- One of two round guides that carry a router's carriage across its gantry; 1,600 a year.
- It spans two uprights with inner faces 408 mm apart. Each has a blind round seat 8 mm deep, bored to suit, with a 9 mm hole on through the last 7 mm of plate.
- The carriage runs on it with two standard linear ball bushes, no more than 32 mm outside diameter.
- Load: up to about 500 N sideways at mid-span, from the cutter and the overhanging head. Bending here shows directly at the tool.
- Coolant mist and chips; hire use with little care.
- The shop cannot grind.

Ball bushes need a hard, ground surface, and the shop cannot grind. I buy hardened shaft with hard chrome on it, ground to g6, and only saw, face and tap it. The chrome also keeps the coolant from rusting the track.

A 32 mm bush takes a 20 mm shaft, and I use all of it. At 16 mm it would bend 2.4 times as far. At 20 mm, 500 N at mid-span gives 0.11 mm if the ends are held rigidly and 0.44 mm if they are free to tilt, so the ends matter as much as the diameter.

The length is therefore 408 + 2 x 8 = 424 mm, seat floor to seat floor. Both ends are tapped M8, 17 mm deep, and screws through the uprights draw the faces hard against the floors. A 0.5 mm chamfer leads each end into its seat and past the bush seals.

The model, in FreeCAD:

```python
"""X shaft."""

import FreeCAD as App
import Part
from FreeCAD import Vector

PITCH = {2: 0.4, 3: 0.5, 4: 0.7, 5: 0.8, 6: 1, 8: 1.25}  # ISO metric coarse
RUN_OUT = 3  # pitches drilled below a blind thread
LEAD_IN = 0.5  # chamfer on both ends of the shaft; its seats in the uprights are bored H7
X_SEAT_DEEP = 8
SHAFT_THREAD_DEEP = 17
X_SPAN = 408
X_SHAFT_D, X_SHAFT_SCREW = 20, 8  # at mid travel they let the tool sag 0.09 mm, and give 0.2 mm to 150 N along Y
X_SHAFT_L = X_SPAN + 2 * X_SEAT_DEEP
UP = Vector(0, 0, 1)
DOWN = Vector(0, 0, -1)


def tapped(point, normal, size, deep):
    """Tapped hole to cut at a point on a face with that outward normal."""
    thread = Part.makeCylinder(size / 2, deep, point, -normal)
    drill = Part.makeCylinder((size - PITCH[size]) / 2, deep + RUN_OUT * PITCH[size], point, -normal)
    return thread.fuse(drill)


d = X_SHAFT_D
length = X_SHAFT_L
screw = X_SHAFT_SCREW

shaft = Part.makeCylinder(d / 2, length)  # hard-chromed and ground to g6 as sold
shaft = shaft.makeChamfer(LEAD_IN, [e for e in shaft.Edges if isinstance(e.Curve, Part.Circle)])
for point, normal in [(Vector(0, 0, 0), DOWN), (Vector(0, 0, length), UP)]:
    shaft = shaft.cut(tapped(point, normal, screw, SHAFT_THREAD_DEEP))

result = shaft.removeSplitter()
Part.show(result)
```
